Design one hinge lug for a mast that tilts down through 90°. Four go under the foot's flange, in two pairs. Two identical ones go, turned over, on the mast's flange, each between a pair.

All sizes are from the hinge axis, which lies in the joint face between the flanges. Both flanges are 50 mm thick and have a straight edge 48 mm from the axis. Behind that edge a gusset ends 148 mm from the axis. The pin is 40 mm nominal, turned to 39.6 mm for play. Each knuckle of three lugs may be 100 mm wide, including 5 mm for shims on either side of the middle one.

While a ram lowers the mast, the hinge pulls up and outward with about 150 kN, shared by two pins. At the start it instead presses down with about 100 kN. The lugs stay outdoors for 20 years. With 300 turbines a year we need 1,800.

The load reverses during lowering, so the lug must hold both ways. It hooks round the flange: a 92 mm heel lies on the flange's outer face and a 42 mm lap runs up its edge, both welded. When the hinge pulls up, a foot lug presses mostly on the flange and less on its welds.

Three 30 mm plates and two 5 mm gaps fill the 100 mm knuckle. The middle lug carries 150 / 2 = 75 kN, or 75,000 / (39.6 × 30) = 63.1 MPa under the pin. The eye's 40 mm radius passes 8 mm clear of the opposite flange's edge as it swings. The straight flank between lap and eye comes nearer: with the mast upright it stands 3.4 mm from that edge, and it swings away from there.

The heel stops 8 mm short of the gusset. A 10 mm hole in the hook's inner corner clears the flange's corner, so both faces seat.

The hinge axis lies in the joint face and both flanges are equally thick, so one shape serves all six. It is plasma cut from S355. The eyes are bored in line after welding. For the 20 years outdoors, the lugs are then hot-dip galvanised together with their flanges. About 0.1 mm of zinc on the eye's wall takes 0.2 mm of the pin's 0.4 mm play, so any runs in the eyes are cleaned out before the pin goes in.

The model, in build123d:

```python
"""Hinge lug. The origin is on the hinge axis; y points from the joint face toward the flange's outer face, so down on the foot and up on the mast."""

from build123d import *

HINGE_T = 50
HINGE_X = 400
LUG_T = 30
LUG_H = 135
LUG_HEEL = 140
LUG_EYE = 40
HINGE_PIN_D = 40
FLANGE_EDGE, LUG_LAP, LUG_RELIEF = 352, 42, 5  # each lug hooks over its flange's square side and is welded to face and edge


def lug(eye, radius, corners, thickness, edge_break=0):
    """A plate through its corners, anticlockwise, whose two flanks run on round the eye."""
    with BuildPart() as part:
        with BuildSketch():
            with BuildLine():
                Polyline(*corners)
                rim = CenterArc(eye, radius, 0, 360, mode=Mode.PRIVATE)
                out, back = PointArcTangentLine(corners[-1], rim, Side.RIGHT), PointArcTangentLine(corners[0], rim, Side.LEFT)
                TangentArc(out @ 1, back @ 1, tangent=out % 1)
            make_face()
            with Locations(eye):
                Circle(HINGE_PIN_D / 2, mode=Mode.SUBTRACT)
        extrude(amount=thickness / 2, both=True)
        if edge_break:
            chamfer(part.faces().filter_by(Plane.XY).edges(), edge_break)
    return part.part


edge = FLANGE_EDGE - HINGE_X
with BuildPart() as part:
    add(lug((0, 0), LUG_EYE, [(15, LUG_H), (-60, LUG_H), (-LUG_HEEL, HINGE_T + 30), (-LUG_HEEL, HINGE_T), (edge, HINGE_T), (edge, HINGE_T - LUG_LAP)], LUG_T))
    with Locations((edge, HINGE_T)):
        Hole(LUG_RELIEF)  # clears the flange's corner

result = part.part
```
